We need a support behind the front skin of a mobile robot, where two body shells and a skirt meet on the centre line and would otherwise give under a knee. Take x forward from the robot's middle, z up from the floor. The skins' inner face is at x = 398. The frame offers two horizontal plates, 6 mm thick, that end at x = 396: the lower one's top is at z = 38, the upper one's underside at z = 217. Screws can come through both from outside.

The support must take a 250 N push at mid-height. Leads behind it come as far forward as x = 392.5, between z = 50 and 200. Two more leave through 6 mm holes in the skin at 35 mm each side of the centre line, z = 53, and must stay free. Indoor use, 120 a year.

The support only has to bridge 179 mm between two plates, so one folded strip does it: 4 mm S355, laser-cut and bent twice into a C. Its outer face stands at x = 397.5, half a millimetre behind the skins, so they touch it only when pushed.

Taken as a beam on two supports, 250 N in the middle gives 250 × 179/4 = 11,200 N mm. On a section of 60 by 4 mm that is 70 MPa, well below yield. The inner face is at x = 393.5, which leaves the leads 1 mm. The 60 mm width ends 2 mm short of the edges of the two lead holes.

Each leg is 19 mm long and has two M4 threads, 36 mm apart and 5 mm from the edge. That keeps them clear of the bend, and countersunk screws through the plates need no nuts in a crowded bay.

The model, in CadQuery:

```python
"""End stay. Backs the front ends of the shells and the skirt."""

import cadquery as cq

LENGTH = 800
SHEET = 2
PLATE = 6
BASE_Z = 32
TOP_Z = 217
STAY_X, STAY_W, STAY_LEG, STAY_PITCH = LENGTH / 2 - SHEET - 0.5, 60, 19, 36
BASE_TOP = BASE_Z + PLATE
BRACKET_T = 4
SIDES = (1, -1)

STAY_SCREWS = [(STAY_X - STAY_LEG + 5, s * STAY_PITCH / 2) for s in SIDES]

tip = STAY_X - STAY_LEG
inner = BRACKET_T  # bend radii
outer = inner + BRACKET_T

stay = (
    cq.Workplane("XZ")
    .moveTo(tip, BASE_TOP)
    .lineTo(STAY_X - outer, BASE_TOP)
    .tangentArcPoint((outer, outer))
    .lineTo(STAY_X, TOP_Z - outer)
    .tangentArcPoint((-outer, outer))
    .lineTo(tip, TOP_Z)
    .lineTo(tip, TOP_Z - BRACKET_T)
    .lineTo(STAY_X - outer, TOP_Z - BRACKET_T)
    .tangentArcPoint((inner, -inner))
    .lineTo(STAY_X - BRACKET_T, BASE_TOP + outer)
    .tangentArcPoint((-inner, -inner))
    .lineTo(tip, BASE_TOP + BRACKET_T)
    .close()
    .extrude(STAY_W / 2, both=True)
)

# screw holes through both legs
screw_holes = (
    cq.Workplane("XY", origin=(0, 0, BASE_Z))
    .pushPoints(STAY_SCREWS)
    .circle(4 / 2)
    .extrude(TOP_Z - BASE_Z + 1)
)

result = stay.cut(screw_holes)
```
